- Covers three contacts that stay live at 230 V when a knife switch is open. A test finger must not reach them, and their arcs must be kept apart.
- Datum: centre of the hood's base, on a flat insulating block 148 mm wide. Poles at y 0 and ±56.
- Each contact is centred at x −2.5, is 17 mm square in plan and 30.6 mm high.
- A blade, 3 mm thick across y and 12 wide along x, enters from above near x 0 on a hinged path. The blade's bridge comes down to 41 mm above the base.
- An open contact of the same pole ends at x −20.
- A strap 12 mm wide, 1 mm proud of the block, leaves each pole towards +x.
- Fixing: M4 threads 15 mm below the base, at x −8.5, y ±28.
- 3,000 a year.

Arcs strike inside this part, so it is phenolic, which chars but does not melt. It is compression moulded with 1° of draft, and its core forms a separate chamber for each pole.

The room is tight. At 37 mm long it clears the open contacts by 1.5 mm, and at 39 mm high it clears the blades' bridges by 2 mm. That leaves the live contacts 8.4 mm below the top face.

Each blade has a slot 22 x 6 mm, about 1.4 mm wider than the blade on each side at its throat. A 12 mm finger cannot follow it in; the gap to a jointed test finger is to be tested. The mouth is chamfered 1.5 mm to guide a blade that comes in off-centre.

Two long screws go down in wells, with their seats 10 mm below the top. Notches 12.8 x 1.4 mm in the end wall let the straps out.

The model, in CadQuery:

```python
"""Hood."""

from math import radians, tan
import cadquery as cq

PLAY = 0.4
SET_HOLE = 5
PITCH = 56
POLES = (-PITCH, 0, PITCH)
BETWEEN = (-PITCH / 2, PITCH / 2)
BLOCK_W = 148
ROOF = 4
WALL = 3.5
DRAFT = 1
HOOD_X, HOOD_L, HOOD_H, HOOD_SCREW_X, HOOD_SEAT, HOOD_WELL = 223, 37, 39, 214.5, 29, 12.5
SLOT_L, SLOT_W, SLOT_LEAD = 22, 6, 1.5  # the throat keeps a finger 3 from the live jaw; its mouth is chamfered
BAR_W = 12
BAR_T = 2.5
BAR_SINK = 1.5
BAR_WAY_W, BAR_WAY_H = BAR_W + 2 * PLAY, BAR_T - BAR_SINK + PLAY


def row(x, ys=POLES):
    return [(x, y) for y in ys]


def rounded(points, length, width, radius):
    return cq.Sketch().push(points).rect(length, width).reset().vertices().fillet(radius)


def downward(z):
    return cq.Workplane(cq.Plane(origin=(0, 0, z), xDir=(1, 0, 0), normal=(0, 0, -1)))


def moulding(length, height, screw_x, seat, well, roof=ROOF, width=BLOCK_W):
    """A phenolic block, cored from below into a chamber for each pole, with two screws between them."""
    block = (
        cq.Workplane("XY")
        .placeSketch(rounded([(0, 0)], length, width, 1.5))
        .extrude(height, taper=DRAFT)
    )
    bosses = rounded(row(screw_x, BETWEEN), well + 2 * WALL, well + 2 * WALL, 2)
    chambers = (
        cq.Sketch()
        .rect(length - 2 * WALL, width - 2 * WALL)
        .push(row(screw_x, BETWEEN))
        .rect(2 * length, WALL, mode="s")
        .reset()
        .face(bosses, mode="s")
    )
    cores = cq.Workplane("XY").placeSketch(chambers).extrude(height - roof, taper=DRAFT)
    wells = (
        downward(height)
        .pushPoints(row(screw_x, BETWEEN))
        .circle(well / 2)
        .extrude(height - seat, taper=DRAFT)
    )
    return block.cut(cores).cut(wells).cut(screw_holes(screw_x, seat))


def screw_holes(x, depth, d=SET_HOLE):
    """Two holes between the poles, cored from below."""
    return (
        cq.Workplane("XY")
        .pushPoints(row(x, BETWEEN))
        .circle(d / 2 + depth * tan(radians(DRAFT)))
        .extrude(depth, taper=DRAFT)
    )


hood = moulding(HOOD_L, HOOD_H, HOOD_SCREW_X - HOOD_X, HOOD_SEAT, HOOD_WELL)
hood = hood.newObject(hood.faces(">Z").val().outerWire().Edges()).fillet(0.6)

slots = downward(HOOD_H).placeSketch(rounded(row(0), SLOT_L, SLOT_W, 2)).extrude(ROOF, taper=DRAFT)
hood = hood.cut(slots)
mouths = sorted(hood.faces(">Z").val().innerWires(), key=lambda w: w.Length())[-len(POLES):]
hood = hood.newObject([e for w in mouths for e in w.Edges()]).chamfer(SLOT_LEAD)

# ways out for the straps
ways = (
    cq.Workplane("XY")
    .pushPoints(row(HOOD_L / 2))
    .box(3 * WALL, BAR_WAY_W, BAR_WAY_H, centered=(True, True, False))
)
result = hood.cut(ways)
```
